This is one of two lengthwise members in the chassis of a rail-borne pallet car, measured here from the car's middle and the floor. It lies between end beams whose inner faces stand 795 mm either side of the middle, and cross members from 70 to 170 mm high butt against its sides. Pads up to 48 mm wide sit on its top at 0, ±200 and ±600 mm and bring down 7 kN, at worst half through each of the pads at ±200 mm. Through it pass two 35 mm axles at ±705 mm, 105 mm high; a 42 mm cable duct at −160 mm, 120 mm high; and two runs of a moving chain, 12 mm wide and 17 mm high, at −96 and −27 mm, 105 mm high. The hall is dry; 12 are needed a year.

The beam has to carry bending and still let five things through its sides. A 60 × 100 × 3 mm box section in S235, sawn to 1,590 mm and drilled, does both. Its 6 mm corners leave a 48 mm flat on top, just what the pads need, and its height matches the cross members.

All the holes in the sides are 42.2 mm, so one cutter makes them. That fits the duct closely, leaves 3.6 mm round the axles and about 9 mm round the chain. They lie in the side walls near mid-height, and the top and bottom walls, which carry the bending, stay whole there. At a chain hole 19,500 mm³ of section modulus remain: 3.5 kN × 595 mm gives 107 MPa. At least 23 mm of wall stands between neighbouring holes.

There is also a 6 mm hole in the underside, 60 mm from one end.

The part in CadQuery (millimetres):

```python
"""Left long beam, along x from the car's middle; z = 0 is its mid-height, 120 mm above the floor.

In the constants' names X runs across the car, Y along it and Z up from the floor.
"""

import math
import cadquery as cq

RAIL_H = 25
WALL = 3
VENT_D = 6
CHASSIS_Z, BEAM_H = 70, 100
DECK_Y = 855
BEAM_W = 60
LONG_X = (-580, 440)  # the two long beams, across the car from its middle; this is the first
PASS_D = 42.2  # holes for the axles, the lift chain and the cable duct
DUCT_Y = -160
DUCT_Z = 120
WHEEL_D = 160
AXLE_Y = 705
AXLE_Z = RAIL_H + WHEEL_D / 2
LIFT_X = -1350
LIFT_Y = 10
LIFT_TEETH = 17
LIFT_PITCHES = 170
LIFT_CHAIN_Z = 105
WORM_CENTRES = 80
CHAIN_08B = (12.7, 8.51, 11.8, 7.75, 17, 7.2)  # ISO 606: pitch, roller, plate height, inner width, width, tooth
EDGE_BREAK = 0.3  # by hand, on the sawn ends


def pitch_radius(teeth, chain):
    return chain[0] / 2 / math.sin(math.pi / teeth)


def lift_chain_y(x, run=0):
    """Where the lift chain's front run (-1), its middle or its rear run (1) crosses x."""
    slope = (-WORM_CENTRES - LIFT_Y) / (WORM_X - LIFT_X)
    return round(LIFT_Y + slope * (x - LIFT_X) + run * pitch_radius(LIFT_TEETH, CHAIN_08B))


WORM_X = LIFT_X + math.sqrt(((LIFT_PITCHES - LIFT_TEETH) * CHAIN_08B[0] / 2) ** 2 - (LIFT_Y + WORM_CENTRES) ** 2)

INNER_Y = DECK_Y - BEAM_W
MIDDLE_Z = CHASSIS_Z + BEAM_H / 2

axles = [(end * AXLE_Y, AXLE_Z - MIDDLE_Z) for end in (-1, 1)]
duct = (DUCT_Y, DUCT_Z - MIDDLE_Z)
lift_chain_holes = [(lift_chain_y(LONG_X[0], run), LIFT_CHAIN_Z - MIDDLE_Z) for run in (-1, 1)]

# Box section along x
bore = (
    cq.Workplane("XY")
    .box(2 * INNER_Y, BEAM_W - 2 * WALL, BEAM_H - 2 * WALL)
    .edges("|X")
    .fillet(WALL)
)
tube = (
    cq.Workplane("XY")
    .box(2 * INNER_Y, BEAM_W, BEAM_H)
    .edges("|X")
    .fillet(2 * WALL)
    .cut(bore)
    .faces("<X or >X")
    .edges()
    .chamfer(EDGE_BREAK)
)

# Vent below
vent = (
    cq.Workplane("XY", origin=(-INNER_Y + 60, 0, -BEAM_H / 2))
    .circle(VENT_D / 2)
    .extrude(WALL)
)

# Holes across
across = (
    cq.Workplane("XZ")
    .pushPoints([*axles, duct, *lift_chain_holes])
    .circle(PASS_D / 2)
    .extrude(BEAM_W, both=True)
)

result = tube.cut(vent).cut(across)
```
